- Job: one of two facing rails in the robot half of a quick-change coupling. They hold the gripper's plate and draw the seam shut.
- Datum: coupling axis, seam z = 0, x along the slide (the plate enters toward +x), y toward this rail.
- Seat in the aluminium body: 6 deep, 44 long, back wall at radius 35.6. Three M4 screws from above at radius 32: 60, 90 and 120 degrees.
- Plate: flanks at 45 degrees. It should bear only on two ramps of 1 in 4, from x = -11 to -7 and 7 to 11. Its edge at z = 1 steps in from y = 22.5 to 21.5 to 20.5.
- Sprung hook on the gripper: 2.9 high, 8 wide at y = 18.7, 8 degree flanks, tip at y = 24.7, or 1 mm deeper.
- Flange-screw heads, 10 mm across, at x = ±17.7, y = 17.7, must come out past it.
- Pull: up to 155 N, swapped daily.
- Yearly need: 1,000.

Daily sliding would wear aluminium lips, so the rail is milled from 42CrMo4 and blackened.

Its back, an arc of radius 35.6, lies against the seat and sets its place across the slide; only the ends have play, 0.05 mm each. The lip is 3 mm thick at its root. Half the pull on one ramp gives 78 N x 2.5 mm / (4 x 3² / 6) = 32 MPa, so wear governs and not strength.

The first ramp runs out to x = -19, where it also pushes the sprung hook back as the gripper enters. The hook's notch ends at y = 27.5, 1.8 mm beyond its deepest seat, and leaves 2.5 mm of steel before the middle thread. One flank has 0.3 mm of room, so that only the flank toward the mouth bears.

A ramp of 1 in 4 shows a sideways error fourfold along the slide; the ramps are therefore held to ±0.012 mm. The lip's ends slope away to clear the screw heads.

CAD program (CadQuery, mm):

```python
"""Rail."""

import math
import cadquery as cq

PLAY = 0.05  # a side, where machined pieces slide or nest


def polar(r, degrees):
    return r * math.cos(math.radians(degrees)), r * math.sin(math.radians(degrees))


COUPLING_R = 37.5
RAIL_SCREWS = [polar(32, a) for a in (60, 90, 120)]
CHANNEL_HALF = 24.5
CHANNEL_H = 6
RAIL_R, RAIL_HALF = 35.6, 22


def rail_plan(play):
    """One rail, without its lip. The rails' backs lie against the seats, and only their ends have play."""
    room = (
        cq.Workplane("XY", origin=(0, CHANNEL_HALF, 0))
        .box(2 * (RAIL_HALF - play), COUPLING_R, CHANNEL_H, centered=(True, False, False))
    )
    return (
        cq.Workplane("XY")
        .circle(RAIL_R)
        .extrude(CHANNEL_H)
        .intersect(room)
        .edges("|Z")
        .edges(">Y")
        .fillet(4.5)
    )


LIP_Y, LIP_LAND, LIP_H, LIP_ENDS = 21.5, 1, 3, (-19, 15.5)  # the lips pass the heads of the flange screws
RAMP_X, RAMP_STEP = (7, 11), 1
HOOK_HALF, HOOK_Y, HOOK_TAPER, NOTCH_END = 4, (18.7, 24.7), 8, 27.5


def lip_line():
    """Edge of the rear lip, from the mouth inward."""
    near, far = RAMP_X
    steps = [(-2 * COUPLING_R, 1), (-far, 1), (-near, 0), (near, 0), (far, -1), (2 * COUPLING_R, -1)]
    return [(x, LIP_Y + k * RAMP_STEP) for x, k in steps]


def dovetail_lip():
    """The lip, undercut at 45 degrees above its land."""
    ends = (
        cq.Workplane("XY")
        .polyline([(LIP_ENDS[0], CHANNEL_HALF), *lip_line()[2:5], (LIP_ENDS[1], CHANNEL_HALF)])  # its first ramp also pushes the latch back
        .close()
        .extrude(LIP_H)
    )
    return (
        cq.Workplane("XY")
        .polyline([*lip_line(), (2 * COUPLING_R, COUPLING_R), (-2 * COUPLING_R, COUPLING_R)])
        .close()
        .extrude(LIP_H)
        .faces(">Z")
        .edges("not(<X or >X or >Y)")
        .chamfer(LIP_H - LIP_LAND)
        .intersect(ends)
    )


def hook_notch(reach, play, r):
    """Notch of the rear hook; the flank toward the mouth bears."""
    half = HOOK_HALF - (reach - HOOK_Y[0]) * math.tan(math.radians(HOOK_TAPER))
    return (
        cq.Workplane("XY")
        .polyline([(-HOOK_HALF, HOOK_Y[0]), (HOOK_HALF + play, HOOK_Y[0]), (half + play, reach), (-half, reach)])
        .close()
        .extrude(CHANNEL_H)
        .edges("|Z")
        .edges(">Y")
        .fillet(r)
    )


rail_screws = cq.Workplane("XY").pushPoints(RAIL_SCREWS).circle(4 / 2).extrude(CHANNEL_H)

rail = (
    rail_plan(PLAY)
    .union(dovetail_lip())
    .cut(hook_notch(NOTCH_END, 0.3, 2.1))
    .cut(rail_screws)
)

result = rail
```
